- Clear cover over the liquid crystal display of a handheld meter.
- Datum: the meter's centre line and foot; heights from the floor of the recess in the case that carries the window.
- Recess: 0.5 mm deep, from y = 71.6 to 137.5 mm, 60.9 mm wide at the lower end and 62.2 mm at the upper, upper corners of 2.5 mm radius. A key panel meets the lower edge at y = 71.5 mm.
- The case supports it all round a 47.5 x 51 mm opening centred at y = 103.6 mm. Thin double-sided tape on this border holds it.
- Display glass: 1.8 mm below the recess floor. A thumb pressing with 10 N must not reach it.
- A soft frame round the recess stands 3.7 mm above the case's face.
- -10 to +50 °C, tool bags, 1 m drops; 20,000 a year.

The thumb sets the thickness. As a simply supported plate over 47.5 x 51 mm, 1 mm of polycarbonate sinks about 1.2 mm under 10 N at the centre, and the glass is 1.8 mm away. Stiffness goes with the cube of thickness, so I don't go thinner.

Polycarbonate also takes the drops, where acrylic tends to crack. The part is flat, so I cut it from sheet with a steel-rule die instead of paying for a mould with an optical finish. The outline follows the recess with 0.2 mm of play at the sides and top. The upper corners have a 2.3 mm radius; the lower ones stay square, to meet the key panel in a straight joint. Leaving out the thin tape, its face ends 0.5 mm above the case and 3.2 mm below the soft frame, which takes the scratches when the meter lies on its face.

CAD program (FreeCAD, mm):

```python
"""Window."""

import FreeCAD as App
import Part
from FreeCAD import Vector

OPENING_FOOT, OPENING_HEAD, OPENING_R = (30.4, 16.3), (31.6, 138), 3
SHEET_T = 1
SHEET_GAP = 0.7
PANEL_TOP = 71.6


def mirrored(half):
    return [*half, *[(-x, y) for x, y in reversed(half)]]


# The soft frame's opening (0.5 mm larger all round than the recess), less 0.7 mm all round
points = [Vector(x, y, 0) for x, y in mirrored([OPENING_FOOT, OPENING_HEAD])]
opening = Part.Face(Part.makePolygon([*points, points[0]]))
window = opening.makeOffset2D(-SHEET_GAP, join=2).extrude(Vector(0, 0, SHEET_T))
top_corners = [
    e
    for e in window.Edges
    if e.BoundBox.ZLength > SHEET_T / 2 and e.CenterOfMass.y > PANEL_TOP
]
window = window.makeFillet(OPENING_R - SHEET_GAP, top_corners)

# Only the part above the panel remains
below = Part.makeBox(
    2 * OPENING_HEAD[0], PANEL_TOP, SHEET_T, Vector(-OPENING_HEAD[0], 0, 0)
)
window = window.cut(below)

result = window
Part.show(result)
```
